Inside a robot's welded steel stand, a 41 mm thick cable trunk has to be held at two heights, once near the top and once near the floor. Design one piece that serves both places. It spans between two plate walls whose inner faces are 790.6 mm apart, and may be up to 100 mm high there. Measured from mid-span, the trunk passes the upper place vertically at 78 mm. At the lower place it runs along the span, with its clamp at 170 mm. The clamps are bought saddles for two M6 screws, 60 mm apart across the trunk. Allow for someone pulling on the trunk with 200 N. The stand is painted after welding. Quantity: 2,000 a year.

A flat bar welded in at both ends is enough for a cable. I cut it from 6.35 mm S235 plate by laser, 790.6 mm long to fit between the walls, dress its edges and paint it with the stand.

Both clamp patterns go into every bar, so upper and lower bars are the same piece. At 78 mm the two M6 holes lie side by side, for the vertical trunk. At 170 mm they lie one above the other, for the trunk that runs along the bar. That second pair sets the height: 60 mm between holes plus 15 mm to each edge makes 90 mm.

The holes are tapped right through. 6.35 mm gives about one diameter of thread, which a cable clamp doesn't exceed, and no nuts have to be held inside the stand. 200 N straight off the bar is worst at the 170 mm clamp, where it bends the nearer end with 200 × 225.3 × 565.3² / 790.6² = 23 N m, or 38 MPa. At the 78 mm clamp it moves the bar about 1.1 mm.

The part in build123d (millimetres):

```python
"""Cable bar, drawn lying on its back: x runs along the span from its middle, y is up in the stand, and the clamps go on the top face."""

from typing import NamedTuple
from build123d import *

class Holes(NamedTuple):
    """Like holes that go in under a plane. thread: tapped depth. spot: diameter and height of a spot face or counterbore above the plane."""
    plane: Plane
    places: list
    d: float
    depth: float
    thread: float = 0
    spot: tuple = ()
    sink: float = 0
    fine: float = 0
    reamed: bool = False

    @property
    def pitch(self):
        return self.fine or PITCH[self.d]

    def seats(self, lift=0):
        return [self.plane.location * Pos(x, y, lift) for x, y in self.places]


def grid(xs, ys):
    return [(x, y) for x in xs for y in ys]


def facing(origin, way):
    """The plane at origin that looks along way."""
    return Plane(origin, x_dir=(1, 0, 0) if abs(way[0]) < 1e-9 else (-way[1], way[0], 0), z_dir=way)


def side(place, z, way):
    return facing((*place, z), (0, 0, way))


PITCH = {4: 0.7, 5: 0.8, 6: 1, 8: 1.25, 10: 1.5, 12: 1.75, 16: 2, 20: 2.5}
RISER = (760, 840)
RISER_WALL = 12.7
RISER_LAND = 12
RISER_INSIDE = RISER[1] - 2 * RISER_LAND - 2 * RISER_WALL
SADDLE_SCREWS = grid((-30, 30), (0,))
CABLE_BAR, CABLE_BAR_CLAMPS = (90, 6.35), [(-150, 78, 910), (0, 170, 85)]


def spun(points):
    """A solid of revolution about z from (radius, z) corners."""
    return Solid.revolve(Face(Wire.make_polygon([(r, 0, z) for r, z in points])), 360, Axis.Z)


def drilled(*sets):
    """What drills and taps take out."""
    cuts = []
    for holes in sets:
        r = holes.d / 2
        core = round(holes.d - holes.pitch + 0.01, 1) / 2 if holes.thread else r
        mouth = [(0, holes.spot[1]), (holes.spot[0] / 2, holes.spot[1]), (holes.spot[0] / 2, 0)] if holes.spot else [(0, 0)]
        mouth += [(holes.sink / 2, 0), (r, r - holes.sink / 2)] if holes.sink else [(r, 0)]
        if holes.thread >= holes.depth:
            end = [(r, -holes.depth), (0, -holes.depth)]
        else:
            end = [(r, -holes.thread), (core, -holes.thread)] * bool(holes.thread) + [(core, -holes.depth), (0, -holes.depth - 0.6 * core)]
        cuts += [spun(mouth + end).moved(seat) for seat in holes.seats()]
    return cuts


def clip_seat(plane, turn):
    """A clamp's seat, turned about its normal. The trunk passes over its origin along y, between the two screws."""
    return Plane(plane.location * Rot(0, 0, turn))


CABLE_BAR_SEATS = [clip_seat(side((y, 0), CABLE_BAR[1], 1), turn) for (_, y, _), turn in zip(CABLE_BAR_CLAMPS, (0, 90))]
CABLE_BAR_THREADS = [Holes(seat, SADDLE_SCREWS, 6, CABLE_BAR[1] + 1, CABLE_BAR[1] + 1) for seat in CABLE_BAR_SEATS]

with BuildPart() as flat:
    with BuildSketch():
        Rectangle(RISER_INSIDE, CABLE_BAR[0])
    extrude(amount=CABLE_BAR[1])
    add(drilled(*CABLE_BAR_THREADS), mode=Mode.SUBTRACT)

result = flat.part
```
